- Job: holds one suction cup in front of a gripper's frame and leads vacuum to it from the side.
- Datum: the shoulder that rests on the frame, cup side positive.
- Frame: 10 mm bore, 20 mm deep. A split collar grips from 0 to -10 mm. The shoulder sits in a round recess 14.5 mm across and 1 mm deep.
- Setting: slides out up to 10 mm and turns 30° each way by hand, then is clamped. It must still be gripped when out.
- Cup: M5 male, entering 6 mm, with an 8 mm gasket seating at +19 mm.
- Hose elbow: M5 male, 4 mm long, square to the axis at +10 mm, with a sealing ring under its hexagon.
- Load: 6 N pull in work, 140 N push in a collision.
- Vacuum to -88 kPa, indoor air.
- Quantity: 2,000 a year.

Hexagon bar gives a flat for the elbow's seal and a grip for a spanner without any milling of the outside. 12 mm across flats leaves a face 6.9 mm wide, about 1 mm of land each side of the M5 thread. The corners, 13.9 mm across, still turn inside the 14.5 mm recess. 6061-T6 keeps the weight down, and black anodising protects the sliding shank.

The shank is turned to 9.94 mm, so it slides in the 10 mm bore until the collar closes. At 20 mm long it has 10 mm left in the frame when fully out.

One M5 hole runs in from the cup end and is drilled 12 mm deep; the side hole crosses it at +10 mm. The cup's thread ends at +13 mm, just above the side hole, so it doesn't block the air. The shank stays solid, and no air can leak into the clamp.

The model, in CadQuery:

```python
"""Post. Origin on the shoulder, cup at +Z, side port at +X."""

import math
import cadquery as cq

M5 = 5
M5_DRILL = 4.2
DRILL_POINT = 118
LEAD_IN = 0.4
CORNER_ANGLE = 30
POST_AF, POST_HEX_L = 12, 19
POST_D, POST_PLAY, POST_SHANK_L = 10, 0.06, 20  # shank
POST_PORT_Z = 10
POST_TAP_DEPTH, POST_DRILL_DEPTH = 7.5, 12
POST_PORT_TAP_DEPTH, POST_PORT_DRILL_DEPTH = 7.6, 9


def tan(degrees):
    return math.tan(math.radians(degrees))


def cone_depth(wide, narrow=0, angle=DRILL_POINT):
    """Length of a drill's cone between two diameters."""
    return (wide - narrow) / 2 / tan(angle / 2)


def half_section(*points):
    """The section of a round piece from (diameter, z) pairs, to revolve about Z."""
    return cq.Workplane("XZ").polyline([(d / 2, z) for d, z in points]).close()


def hexagon(across_flats, z=0):
    """A hexagon at height z with a flat toward +X."""
    flat, corner = across_flats / 2, across_flats / 2 * tan(30)
    return (
        cq.Workplane("XY", origin=(0, 0, z))
        .polyline([
            (flat, -corner), (flat, corner), (0, 2 * corner),
            (-flat, corner), (-flat, -corner), (0, -2 * corner),
        ])
        .close()
    )


def corner_cone(across_flats):
    """The chamfer on a hexagon's corners: its diameter at the face and beyond the corners, and its depth there."""
    land, beyond = across_flats - LEAD_IN, across_flats * 1.2
    return land, beyond, (beyond - land) / 2 * tan(CORNER_ANGLE)


def corner_chamfers(across_flats, z0, z1):
    """Sections that, revolved, take the corners off both ends of a hexagon."""
    land, beyond, drop = corner_cone(across_flats)
    return [half_section((land, z), (beyond, z), (beyond, z + way * drop)) for z, way in ((z0, 1), (z1, -1))]


def port(tapped, drilled):
    """A tapped M5 hole to cut, its mouth at the origin and facing +Z."""
    return half_section(
        (0, 0), (M5, 0), (M5, -tapped), (M5_DRILL, -tapped), (M5_DRILL, -drilled), (0, -drilled - cone_depth(M5_DRILL))
    ).revolve(360, (0, 0, 0), (0, 1, 0))


shank = POST_D - POST_PLAY
post = hexagon(POST_AF).extrude(POST_HEX_L)
for corners in corner_chamfers(POST_AF, 0, POST_HEX_L):
    post = post.cut(corners.revolve(360, (0, 0, 0), (0, 1, 0)))

post = post.union(
    cq.Workplane("XY", origin=(0, 0, -POST_SHANK_L))
    .circle(shank / 2)
    .extrude(POST_SHANK_L)
    .faces("<Z")
    .chamfer(2 * LEAD_IN)
)

top_port = port(POST_TAP_DEPTH, POST_DRILL_DEPTH).translate((0, 0, POST_HEX_L))
side_port = (
    port(POST_PORT_TAP_DEPTH, POST_PORT_DRILL_DEPTH)
    .rotate((0, 0, 0), (0, 1, 0), 90)
    .translate((POST_AF / 2, 0, POST_PORT_Z))
)

result = post.cut(top_port).cut(side_port)
```
